We need the upper deck of a racing quadcopter frame, which carries the battery. Datum: centre of the motor pattern, x across, nose towards -y.

It rests on eight 5 mm standoffs with M3 screws at x = ±15, y = -84, -44, 38 and 70. Battery and action camera press down with 30 N at full throttle, shared by two pads, 30 mm wide and 16 mm long, at y = -25 and 19. A 20 mm strap goes around battery and deck between those pads. A light board is taped underneath from y = -35 to -15, 16 mm wide.

A 1.5 mm camera plate, leaning back 17 degrees, puts an 8 mm tab through at (0, -70); its camera looks forward and up. Propellers sweep 76.2 mm around (±104, ±80). The frame flies outdoors. Carbon laminate isn't available to us. Quantity: 2,000 a year.

The battery bends this deck between the standoffs at y = -44 and 38. Each pad puts 15 N on it, 19 mm from its nearer pair, so the moment is 285 N mm. The narrowest section there, through the strap slots and a 12 mm window, keeps 16 mm of width. In 2 mm sheet that gives 285 / 10.7 = 27 MPa, far below the 400 MPa of glass and epoxy laminate, which I drill and rout.

The strap slots are 22 x 2.5 mm at x = ±12, y = -3. They end 1 mm behind the light board and 3 mm from the pads.

At the nose a notch 23 mm wide runs back to y = -76 and opens the camera's view upwards. The front standoffs hold the two horns beside it, which are 42 mm across and clear the propellers by 6.8 mm. The tab slot is 2.4 mm wide for the leaning plate. Behind the strap, a tail window takes out more material.

CAD program (FreeCAD, mm):

```python
"""Top plate."""

import FreeCAD as App
import Part
from FreeCAD import Vector

CLEAR_HOLE_D = 3.2
STANDOFF_X = 15
STANDOFF_YS = (-84, -44, 38, 70)
DECK_T = 2
DECK_W = 33  # between the ears
EAR_R, EAR_BLEND = 3.7, 2
DECK_TAIL_Y = 72
WINDOW_R = 2
WIDE_SLOT = (16, 7)
TAB_SLOT_L, TAB_SLOT_W, TAB_RELIEF_L, TAB_BLEND = 8.4, 2.4, 4.4, 0.4  # for a tab of the owner's 1.5 mm camera plate, which leans back 17 degrees
TOP_NOSE_Y = -88
NOTCH_W, NOTCH_Y, NOTCH_R = 23, -76, 5
HORN_X, HORN_BACK_Y, HORN_R = 21, -81, 2
TOP_TAB_Y = -70
TOP_SLOT_Y = -59
TIE_SLOT, TIE_SLOT_Y = (15, 2.5), -38
STRAP_SLOT = (22, 2.5)  # for a 20 mm battery strap, which passes behind the light board
STRAP_AT = (12, (STANDOFF_YS[1] + STANDOFF_YS[2]) / 2)  # midway between the screw heads, and close to the centre of thrust
MID_WINDOW, MID_WINDOW_Y = (12, 22), STRAP_AT[1]
TAIL_WINDOW, TAIL_WINDOW_Y = (22, 14), 54
STANDOFF_SPOTS = [(side * STANDOFF_X, y) for y in STANDOFF_YS for side in (-1, 1)]


def pair(point):
    """A point and its mirror image across the body."""
    return [point, (-point[0], point[1])]


def upright_edges(shape):
    """The edges that run through the thickness of the deck."""
    return [e for e in shape.Edges if abs(e.Vertexes[0].Z - e.Vertexes[-1].Z) > DECK_T / 2]


def rounded_outline(corners):
    """A plate through corners (x, y, radius); a radius of 0 leaves the corner sharp."""
    points = [Vector(x, y, 0) for x, y, radius in corners]
    outline = Part.Face(Part.makePolygon(points + points[:1])).extrude(Vector(0, 0, DECK_T))
    for x, y, radius in corners:
        if radius:
            middle = Vector(x, y, DECK_T / 2)
            outline = outline.makeFillet(radius, [e for e in upright_edges(outline) if (e.CenterOfMass - middle).Length < 1e-3])
    return outline


def window(size, y):
    """A rounded rectangular cutter on the centre line."""
    length, width = size
    box = Part.makeBox(length, width, DECK_T, Vector(-length / 2, y - width / 2, 0))
    return box.makeFillet(WINDOW_R, upright_edges(box))


def slot(length, width, x, y, angle=0):
    """A round-ended cutter, length overall, centred on (x, y)."""
    r = width / 2
    a = length / 2 - r
    wire = Part.Wire([
        Part.LineSegment(Vector(-a, -r, 0), Vector(a, -r, 0)).toShape(),
        Part.Arc(Vector(a, -r, 0), Vector(a + r, 0, 0), Vector(a, r, 0)).toShape(),
        Part.LineSegment(Vector(a, r, 0), Vector(-a, r, 0)).toShape(),
        Part.Arc(Vector(-a, r, 0), Vector(-a - r, 0, 0), Vector(-a, -r, 0)).toShape(),
    ])
    cutter = Part.Face(wire).extrude(Vector(0, 0, DECK_T))
    cutter.Placement = App.Placement(Vector(x, y, 0), App.Rotation(Vector(0, 0, 1), angle))
    return cutter


def tab_slot(y):
    """A cutter for the crosswise slot for the camera plate, relieved at both ends."""
    length = TAB_SLOT_L - TAB_SLOT_W
    cutter = Part.makeBox(length, TAB_SLOT_W, DECK_T, Vector(-length / 2, y - TAB_SLOT_W / 2, 0))
    reliefs = [slot(TAB_RELIEF_L, TAB_SLOT_W, x, y, 90) for x in (-length / 2, length / 2)]
    cutter = cutter.multiFuse(reliefs).removeSplitter()
    # the sharp corners lie inward of the relief centres
    return cutter.makeFillet(TAB_BLEND, [e for e in upright_edges(cutter) if abs(e.CenterOfMass.x) < length / 2])


side = [(NOTCH_W / 2, NOTCH_Y, NOTCH_R), (NOTCH_W / 2, TOP_NOSE_Y, HORN_R), (HORN_X, TOP_NOSE_Y, HORN_R), (HORN_X, HORN_BACK_Y, HORN_R),
        (DECK_W / 2, HORN_BACK_Y, EAR_BLEND), (DECK_W / 2, DECK_TAIL_Y, 0)]
deck = rounded_outline([*side, *[(-x, y, r) for x, y, r in reversed(side)]])

ears = []
for x, y in STANDOFF_SPOTS[2:]:  # the front pair stands under the horns
    ear = Part.makeCylinder(EAR_R, DECK_T, Vector(x, y, 0))
    if x > 0:
        ear.rotate(Vector(x, y, 0), Vector(0, 0, 1), 180)  # keeps the seam inside the deck
    ears.append(ear)
plate = deck.multiFuse(ears).removeSplitter()
# the sharp corners where the ears meet the deck
plate = plate.makeFillet(EAR_BLEND, [e for e in upright_edges(plate) if e.CenterOfMass.y > STANDOFF_YS[1] - EAR_R])

cutters = [window(size, y) for size, y in ((WIDE_SLOT, TOP_SLOT_Y), (MID_WINDOW, MID_WINDOW_Y), (TAIL_WINDOW, TAIL_WINDOW_Y))]
cutters.append(slot(*TIE_SLOT, 0, TIE_SLOT_Y))
cutters += [slot(*STRAP_SLOT, x, y, 90) for x, y in pair(STRAP_AT)]
cutters.append(tab_slot(TOP_TAB_Y))
cutters += [Part.makeCylinder(CLEAR_HOLE_D / 2, DECK_T, Vector(x, y, 0)) for x, y in STANDOFF_SPOTS]

result = plate.cut(cutters)
Part.show(result)
```
